This housing joins a slurry pump's volute to the hydraulic motor above it and carries the pump's shaft. From the volute's top face: a 180 mm bore goes down 25 mm, with four M10 threads at 112 mm radius round it; the mechanical seal's fixed ring, 50 mm across, sits at 14 to 24 up; a double-row bearing 35 x 72 x 27 starts at 34 and runs in oil; a sealed bearing 45 x 75 x 16 starts at 122; the motor's 112 mm square flange lands at 148, with a 100 mm spigot 9.8 long and four M10 screws on a 125 mm circle, midway between the volute's threads as seen from above. The lower bearing takes 1.2 kN of thrust and 1.1 kN across. Slurry at 3 bar stands below and water all round. 60 a year.

Two bearings, a seal and a motor must share one axis, so I want one piece that is bored through. It is cast in iron, on its side, round a single core. The square head is turned 45 degrees to the pattern's parting, so that it draws cleanly.

A 244 mm flange, 12 thick, narrows through a bell to a column 96 mm across, which leaves 12 mm of iron round the lower bearing. That bearing rests on a shoulder, and a circlip groove above it holds it against thrust both ways. The upper bearing has 0.4 mm below it and 0.2 mm above, under the motor's spigot, and can float upward as the shaft warms.

Below the seal the housing opens in a wide cone, so sludge does not pack round the faces. O-ring grooves in the 180 mm spigot and the 100 mm pilot keep slurry and water out. The column has a boss for an oil plug, and the head has two M8 threads for lifting rings.

The model, in build123d:

```python
"""Bearing housing."""

from math import cos, radians, sin, tan
from build123d import *

M8 = (8, 1.25)
M10 = (10, 1.5)
M14F = (14, 1.5)
CLEAR = {3: 3.4, 4: 4.5, 5: 5.5, 6: 6.6, 8: 9, 10: 11, 12: 13.5, 16: 17.5}
PASSAGE = (-33, 29)
VOLUTE_SEAT = 54
HOUSING_SPIGOT = 180
HOUSING_R = 122
HOUSING_BOLT_R = 112
COLUMN_R = 48
HOUSING_H = 148
HEAD_SQUARE = 112
PISTON_MOTOR_SPIGOT = 100
PISTON_MOTOR_BOLT_R = 62.5
LOWER_BEARING = (35, 72, 27)
UPPER_BEARING = (45, 75, 16)
BEARING_ZS = (34, 122)
SEAL_Z = 14
Z = Vector(0, 0, 1)
HANGING = (Align.CENTER, Align.CENTER, Align.MAX)


def polar(radius, angle, centre=(0, 0)):
    return centre[0] + radius * cos(radians(angle)), centre[1] + radius * sin(radians(angle))


def ring_of(radius, count, start=0):
    return [polar(radius, start + k * 360 / count) for k in range(count)]


def place(at, z=Z, x=None):
    """A frame at a point, with its z and x directions."""
    return Plane(origin=at, z_dir=z, x_dir=x).location


def ease(corners):
    """Rounds (x, y, r) and chamfers (x, y, -c) the corners of the open sketch."""
    for x, y, size in (c for c in corners if len(c) == 3):
        corner = vertices().sort_by_distance((x, y, 0))[0]
        fillet(corner, size) if size > 0 else chamfer(corner, -size)


def outline(*corners):
    with BuildSketch() as sketch:
        Polygon(*[c[:2] for c in corners], align=None)
        ease(corners)
    return sketch.sketch


def profile(*corners):
    """Half a turned section through (radius, z) corners."""
    return Plane.XZ * outline(*corners)


def bore(d, depth, *places):
    """Flat-bottomed or through holes, down from each place."""
    with Locations(*places):
        Cylinder(d / 2, depth, align=HANGING, mode=Mode.SUBTRACT)


def drill(d, depth, *places):
    """Blind holes that end in the drill's point."""
    point = d / 2 / tan(radians(59))
    bore(d, depth, *places)
    with Locations(*places), Locations((0, 0, -depth)):
        Cone(0, d / 2, point, align=HANGING, mode=Mode.SUBTRACT)


def tap(thread, depth, *places):
    """Blind tapped holes, drilled two pitches deeper than the thread."""
    d, pitch = thread
    drill(round(d - pitch, 1), depth + 2 * pitch, *places)
    bore(d, depth, *places)


def groove(lip, size):
    z0, z1, floor = size
    return [(lip, z0), (floor, z0), (floor, z1), (lip, z1)]


HEAD_THREAD = 17
HANDLE_THREAD = 11
HOUSING_O_RING, HOUSING_FLANGE_T, HOUSING_BELL = (-10, -6, HOUSING_SPIGOT / 2 - 2.4), 12, 96
HOUSING_NOSE, HANDLE_Z, OIL_PLUG, OIL_BOSS = VOLUTE_SEAT - PASSAGE[1], 132, (-35, 78), (22, 2)
BEARING_SEATS, UPPER_FLOAT = (LOWER_BEARING[1] + 0.02, UPPER_BEARING[1] + 0.02), 0.4  # H7: the outer rings slide in; a circlip locates the lower, and the upper floats
CIRCLIP_Z = BEARING_ZS[0] + LOWER_BEARING[2]
CIRCLIP_GROOVE = (CIRCLIP_Z, CIRCLIP_Z + 2.65, 37.5)  # DIN 472
PILOT_O_RING = (HOUSING_H - 7, HOUSING_H - 3, PISTON_MOTOR_SPIGOT / 2 + 2.4)


def housing_outside():
    """The square head stands on its diagonal, so that the pattern draws along x."""
    spigot, neck = HOUSING_SPIGOT / 2 - 0.04, HOUSING_H - 40
    with BuildPart() as head:
        with BuildSketch(Plane.XY.offset(neck)):
            RectangleRounded(HEAD_SQUARE, HEAD_SQUARE, 12, rotation=45)
        extrude(amount=HOUSING_H - neck)
        revolve(profile((0, neck), (COLUMN_R, neck), (80, neck + 10), (80, HOUSING_H), (0, HOUSING_H)), Axis.Z, mode=Mode.INTERSECT)
    with BuildPart() as part:
        revolve(profile((0, -HOUSING_NOSE), (spigot, -HOUSING_NOSE, -1), (spigot, 0), (HOUSING_R, 0), (HOUSING_R, HOUSING_FLANGE_T), (HOUSING_BELL, HOUSING_FLANGE_T), (HOUSING_BELL, 20, 4),
                        (COLUMN_R, 44, 14), (COLUMN_R, neck), (0, neck)), Axis.Z)
        add(head.part)
        with Locations(oil_plug_place()):
            Cone(OIL_BOSS[0] / 2 + 6, OIL_BOSS[0] / 2, 6, align=HANGING)  # boss round the oil plug
    return part.part


def handle_places():
    return [place((*polar(HEAD_SQUARE / 2, a), HANDLE_Z), (*polar(1, a), 0), -Z) for a in (-45, 135)]


def oil_plug_place():
    angle, z = OIL_PLUG
    return place((*polar(COLUMN_R + OIL_BOSS[1], angle), z), (*polar(1, angle), 0))


low, high = BEARING_ZS
(lower, upper), pilot, shoulder = (d / 2 for d in BEARING_SEATS), PISTON_MOTOR_SPIGOT / 2, high + UPPER_BEARING[2]
with BuildPart() as part:
    add(housing_outside())
    revolve(profile(*groove(HOUSING_SPIGOT / 2, HOUSING_O_RING)), Axis.Z, mode=Mode.SUBTRACT)
    revolve(profile((0, -HOUSING_NOSE), (78, -HOUSING_NOSE), (66, -4), (32, SEAL_Z), (25, SEAL_Z, -1), (25, SEAL_Z + 10), (20, SEAL_Z + 10), (20, low - 3), (31, low - 3), (31, low), (lower, low),
                    *groove(lower, CIRCLIP_GROOVE), (lower, CIRCLIP_Z + 7), (lower + 0.5, CIRCLIP_Z + 9), (lower + 0.5, high - UPPER_FLOAT), (upper, high - UPPER_FLOAT), (upper, shoulder, -0.5),
                    (pilot, shoulder), *groove(pilot, PILOT_O_RING), (pilot, HOUSING_H - 0.8), (pilot + 0.8, HOUSING_H), (0, HOUSING_H)), Axis.Z, mode=Mode.SUBTRACT)  # seal and bearing seats
    bore(CLEAR[10], HOUSING_FLANGE_T, *[(x, y, HOUSING_FLANGE_T) for x, y in ring_of(HOUSING_BOLT_R, 4, 45)])
    tap(M10, HEAD_THREAD, *[(x, y, HOUSING_H) for x, y in ring_of(PISTON_MOTOR_BOLT_R, 4)])
    tap(M8, HANDLE_THREAD, *handle_places())
    bore(M14F[0], 18, oil_plug_place())

result = part.part
```
